The moving plate of a six-axis positioner takes the user's sample holder and sits on three ball joints. 40 a year.

- Holder: M2 threads on a 10 mm grid, at least 60 x 30 mm, filling x -30 to 30, y -20 to 10.
- Joints: each has a stud, M5 x 0.5, that screws in from below, is locked there and may not stand above the top. They are at (0, 15.39) and (±29.88, -25.69).
- A cap up to 8.1 across is tightened against the underside round each stud.
- Load: 10 N down at any holder thread, with 5 N sideways.
- The drives beneath move by friction, so mass counts.
- Clean air, 15 to 35 °C.

One flat piece that ties three joints together and takes M2 screws: I mill it from 6061 plate. It weighs about 42 g, where steel would weigh 120.

The threads set the thickness. At 3.5 mm the joint studs get about seven turns of 0.5 pitch and the holder's screws nearly nine of 0.4. Bending hardly matters. The grid's rear corner threads overhang most: they lie 21.1 outside the line from the rear joint to a front one, and 10 N there gives about 2.1 MPa across a 50 mm width.

The outline is 74 x 68, with corners rounded to 2.2 and a narrower front. It leaves 2.8 of metal between the front joints' threads and the edge, but only 1.1 behind the rear joint's, where the cap's corners can pass the edge by 0.4. That wall is thin but holds: a cap tightened to 500 N spreads the thread with about 46 N of hoop pull, or 12 MPa.

The grid has the required 7 x 4 holes and two more rows of five toward the front. The joint threads fall between grid holes: the closest pair, at the rear joint, is 5.4 apart and keeps 1.9 of metal. All holes go through, so they are quick to tap and easy to wash.

The part in build123d (millimetres):

```python
"""Top plate."""

from math import cos, radians, sin
from build123d import *

CORNER_R = 2.2
CAR_TOP = 16
SADDLE_T = 5.5
STAGE_PITCH = 46
STAGE_Z = CAR_TOP + SADDLE_T
BAR_SEAT = 2.5
STAGE_L = 82
STAGE_H = 11.5
SLIDE_YS = (-35, -20, -5, 5, 20, 35)
SLOPE, SPLAY = 30, 30
SIN = sin(radians(SLOPE))
COS = cos(radians(SLOPE))
WEDGE_BACK = 21.5
WEDGE_LIP = 5
UNDERCUT = 7.5
WEDGE_PIVOT = 14.5
CRADLE_L = 41
CRADLE_FLOOR = 3.5
CARRIER_T = 3.5
BOSS_Y = 4.8
STUD_SEAT = 2.7
STUD_H = 4.4
JOINT_THREAD = 5
PLATE_T, PLATE_HALF = 3.5, [(37, 19), (37, -31), (29, -31), (22, -49)]
PLATE_HOLES = [(x, y) for y in range(10, -50, -10) for x in range(-30, 40, 10) if y > -30 or abs(x) < 30]  # M2 at 10


def mirrored(half):
    return [(-x, y) for x, y in half] + half[::-1]


RIDGE = (WEDGE_LIP * SIN, WEDGE_BACK + WEDGE_LIP * COS)
ON_SLOPE = Pos(RIDGE[0], 0, RIDGE[1]) * Rot(0, SLOPE, 0) * Rot(0, 0, -90) * Pos(0, CRADLE_L / 2, 0)
ON_BOSS = Pos(0, BOSS_Y, CARRIER_T) * Rot(SLOPE, 0, 0) * Pos(0, STUD_SEAT, 0)
TOWERS = range(3)
BASES = [Pos((i - 1) * STAGE_PITCH, 0, STAGE_Z) for i in TOWERS]
WEDGES = [BASES[0] * Pos(0, SLIDE_YS[0], STAGE_H) * Rot(0, 0, SPLAY) * Pos(-WEDGE_PIVOT, 0),
          BASES[1] * Pos(0, STAGE_L / 2 + UNDERCUT, STAGE_H) * Rot(0, 0, -90),
          BASES[2] * Pos(0, SLIDE_YS[0], STAGE_H) * Rot(0, 0, 180 - SPLAY) * Pos(-WEDGE_PIVOT, 0)]
CRADLES = [wedge * ON_SLOPE for wedge in WEDGES]
CARRIERS = [cradle * Pos(0, 0, CRADLE_FLOOR + 2 * BAR_SEAT) for cradle in CRADLES]
JOINTS = [carrier * ON_BOSS * Pos(0, 0, STUD_H) for carrier in CARRIERS]
BALLS = [joint.position for joint in JOINTS]

with BuildPart() as plate:
    with BuildSketch() as outline:
        Polygon(*mirrored(PLATE_HALF), align=None)
        fillet(outline.vertices(), CORNER_R)
    extrude(amount=PLATE_T)
    with Locations(PLATE_HOLES):
        Hole(2 / 2)
    with Locations([(ball.X, ball.Y) for ball in BALLS]):
        Hole(JOINT_THREAD / 2)

result = plate.part
```
